Four posts hold a robot's payload plate above its laser scanner, and three of them also lead a cable upward. The scanner looks out between them, so each post should hide little.

- Place: 155 mm to the side and 71 mm fore or aft of the scanner's axis, faces parallel to those directions. With its cable, a post may hide 10° at most.
- Height: the scanner stands 116.5 mm above the lower plate. A computer hangs 24 mm below the upper one. Keep 10 mm of air between them, and 170 mm at most between the plates.
- Foot: an M5 stud rises 11.6 mm on the post's axis. A 2.5 mm pin rises 4.6 mm, at 7.75 mm from the axis in both directions.
- Head: one M5 screw through a 3.4 mm plate.
- Load: 60 N down and 15 N sideways at the top.
- Cables: 3 to 5.8 mm thick.
- 200 posts a year.

A cable tied beside a post would widen its shadow, so the post should swallow it. Stock 20 mm slotted aluminium profile does that: the slot's mouth is 6.2 mm, and a 5.8 mm cable fits inside the outline. Seen from the scanner, the square hides 8.9°.

The length is 152 mm: 116.5 for the scanner, 24 for the computer with its screw heads and 11.5 of air.

Sideways, 15 N × 152 mm = 2.3 N m at the foot. With 10 mm from the stud to the post's edge, that adds 230 N to the stud, which an M5 bears easily.

The profile only needs sawing, tapping and one drilled hole. Its 4.2 mm core is already right for M5, tapped 15 mm deep at both ends. The pin's hole, 2.7 mm and 6 mm deep, sits in a solid corner with 0.9 mm of wall to the faces and the slots. It gives the pin a little play and keeps the post square. The post is anodised.

CAD program (CadQuery, mm):

```python
"""Tall post."""

import math
import cadquery as cq

TALL_POST_W, TALL_POST_L = 20, 152
POST_THREAD = 15
POST_PIN_AT = (-7.75, 7.75)
POST_PIN_HOLE = 2.7
POST_PIN_DEPTH = 6
SLOT_W, SLOT_LIP, SLOT_WIDE, SLOT_FLOOR, POST_R, POST_CORE = 6.2, 1.8, 11, 3.9, 1.5, 4.2  # 20 x 20 profile, slot 6


def blind_hole(d, depth, point=118):
    """A drilled hole along +z with its point."""
    tip = depth + d / 2 / math.tan(math.radians(point / 2))
    return (
        cq.Workplane("XZ")
        .polyline([(0, 0), (d / 2, 0), (d / 2, depth), (0, tip)])
        .close()
        .revolve(360, (0, 0, 0), (0, 1, 0))
    )


half, lip = TALL_POST_W / 2, TALL_POST_W / 2 - SLOT_LIP
side = [(half + 1, SLOT_W / 2), (lip, SLOT_W / 2), (lip, SLOT_WIDE / 2), (SLOT_WIDE / 2 + 1.2, SLOT_WIDE / 2), (SLOT_FLOOR, SLOT_FLOOR - 1.2)]
slot = (
    cq.Workplane("XY")
    .polyline([*side, *[(x, -y) for x, y in reversed(side)]])
    .close()
    .extrude(TALL_POST_L)
)

post = cq.Workplane("XY").rect(TALL_POST_W, TALL_POST_W).extrude(TALL_POST_L).edges("|Z").fillet(POST_R)
for angle in (0, 90, 180, 270):
    post = post.cut(slot.rotate((0, 0, 0), (0, 0, 1), angle))

post = (
    post.faces(">Z").workplane(origin=(0, 0, TALL_POST_L)).hole(POST_CORE)
    .faces(">Z").workplane(origin=(0, 0, TALL_POST_L)).hole(5, POST_THREAD)
    .faces("<Z").workplane(origin=(0, 0, 0)).hole(5, POST_THREAD)
)

pin_hole = blind_hole(POST_PIN_HOLE, POST_PIN_DEPTH)
post = post.cut(pin_hole.translate((*POST_PIN_AT, 0)))

result = post
```
